On a vertical spindle that turns at 18,000 rpm, a bevel gear is pressed on and must not creep upward into its pinion. A circlip higher up is the only stop. Fill the distance between them.

Datum: where the pinion's axis crosses the spindle's. The gear's flat upper face is 7 mm below it, 15.4 mm across with an 8 mm bore. The circlip's lower face is 3.5 mm above it, and the clip's band reaches 5.3 mm from the axis. The spindle between them is 7.98 mm across. The pinion's teeth come within 7.75 mm of the spindle's axis. The gear rests on the bearing that carries the spindle. Should the press fits slip, the spindle hangs on that bearing through circlip, your part and gear: 75 N of spring force. The room is greased. Quantity: 400 a year.

Only 75 N has to travel between the gear and the clip, so this is a plain ring, 10.5 mm long, turned from free-cutting steel 11SMnPb30. It needs no hardening, since nothing slides on it.

The bore is 8.1 mm, which drops over the 7.98 mm spindle by hand. The outside is 11.5 mm. That is wide enough to back the circlip's band out to its edge at 5.3 mm, and it leaves 2 mm to the pinion's teeth. The wall of 1.7 mm gives 52 mm², which carry the 75 N at 1.4 MPa. All edges are broken by 0.3 mm, so the ring sits flat on the gear, and it can go on either way up.

The model, in build123d:

```python
"""Gear spacer. Its origin is on the gear's flat upper face, 7 mm below the crossing of the axes, and Z points up the spindle."""

from math import hypot
from build123d import *

EDGE = 0.3
SPACER_D = 11.5
GEAR_SEAT_D = 8
GEAR_FACE_Z, SPINDLE_CLIP_Z = -7, 3.5


def corners(outline):
    """An outline's points as (diameter, z), with its chamfers worked in."""
    points = []
    for k, (d, z, *size) in enumerate(outline):
        if not size:
            points.append((d, z))
            continue
        for other in (outline[k - 1] if k else None, outline[k + 1] if k + 1 < len(outline) else None):
            if other is None:
                inward = -1 if isinstance(outline, Outside) else 1
                points.append((d + 2 * size[0] * inward, z))
            else:
                share = size[0] / hypot((other[0] - d) / 2, other[1] - z)
                points.append((d + (other[0] - d) * share, z + (other[1] - z) * share))
    return points


class Outside(list):
    """The outer outline of a turned piece; a chamfer at its end runs toward the axis."""


def half_section(outside, inside=None):
    """The face that is revolved about Z."""
    outer = corners(outside)
    inner = corners(inside) if inside else [(0, outer[0][1]), (0, outer[-1][1])]
    with BuildSketch(Plane.XZ) as face:
        Polygon(*dict.fromkeys((d / 2, z) for d, z in inner + outer[::-1]), align=None)
    return face.sketch


def plain(d, length):
    return [(d, 0, EDGE), (d, length, EDGE)]


def sleeve(outside, bore, length):
    with BuildPart() as part:
        revolve(half_section(Outside(plain(outside, length)), plain(bore, length)), Axis.Z)
    return part.part


GEAR_SPACER = (SPACER_D, GEAR_SEAT_D + 0.1, SPINDLE_CLIP_Z - GEAR_FACE_Z)

result = sleeve(*GEAR_SPACER)
```
